At a robot's elbow, a levelling plate turns on a fixed shaft, and its outer bearing and nut lie open to a dusty hall. This part closes the hub round them and carries the end cap.

Distances count outward from the hub's face.
- Hub: face about 159 mm across, bore 94.97 mm, twelve M5 threads, 14 mm deep, on a 132 mm circle
- In the bore: bearing, ending 4 mm below the face
- Shaft end and nut: reach 10 mm beyond the face; the lock washer is 86 mm across and doesn't turn with the hub
- End cap: pressed in by a spigot of 88.09 mm, 6 mm long
- No load but the cap's press fit; grease must stay in
- One per robot, 150 robots a year

Everything here is round and lightly loaded, so the cover is turned from 6061 bar.

A spigot of 94.93 mm enters the hub's bore by 3 mm. That centres the cover and still stops 1 mm short of the bearing, so the screws can't disturb the bearing's setting. The bore is 88 mm right through. It clears the still lock washer by 1 mm all round and is also the seat for the end cap, so one diameter does both jobs.

The flange is 156 mm across, just inside the hub's edge, and 12 mm thick. The M5 heads are sunk 5.5 mm, which leaves them below the surface and 6.5 mm of metal under them. Twelve screws press the joint evenly, so it holds grease without a seal ring.

A collar of 112 mm, with a 12 mm wall, rises to 35 mm. It stands well above the shaft's end and is stiff enough for the pressed cap.

CAD program (CadQuery, mm):

```python
"""Plate cover."""

import cadquery as cq

LEAD_IN = 0.8
SLIP = 0.04
CUP_FIT = 0.03
CLEAR = {3: 3.4, 4: 4.5, 5: 5.5, 6: 6.6, 8: 9, 10: 11, 12: 13.5, 16: 17.5}
SINK = {5: 10, 6: 11, 8: 14.5, 10: 17.5, 16: 26}

FORK_SEAT_D = 88
ELBOW_BEARING = (60, 95, 23)
PLATE_OUTER_SEAT_D = ELBOW_BEARING[1] - CUP_FIT
COVER_D, COVER_THICK, COVER_SPIGOT, COVER_BOSS, COVER_SCREWS, COVER_SINK = 156, 12, 3, (112, 35), (132, 12), 5.5

flange = cq.Workplane("XY").circle(COVER_D / 2).extrude(COVER_THICK).edges("%CIRCLE").chamfer(LEAD_IN)
boss = cq.Workplane("XY").circle(COVER_BOSS[0] / 2).extrude(COVER_BOSS[1])
spigot = cq.Workplane("XY").circle((PLATE_OUTER_SEAT_D - SLIP) / 2).extrude(-COVER_SPIGOT)

cover = (
    flange.union(boss)
    .union(spigot)
    .faces(">Z")
    .workplane(origin=(0, 0, 0))
    .hole(FORK_SEAT_D)
    .faces("<Z or >Z")
    .edges()
    .chamfer(LEAD_IN)
)

# counterbored clearance holes for the cap screws
cover = (
    cover.copyWorkplane(cq.Workplane("XY", origin=(0, 0, COVER_THICK)))
    .polarArray(COVER_SCREWS[0] / 2, 0, 360, COVER_SCREWS[1])
    .cboreHole(CLEAR[5], SINK[5], COVER_SINK)
)

result = cover
```
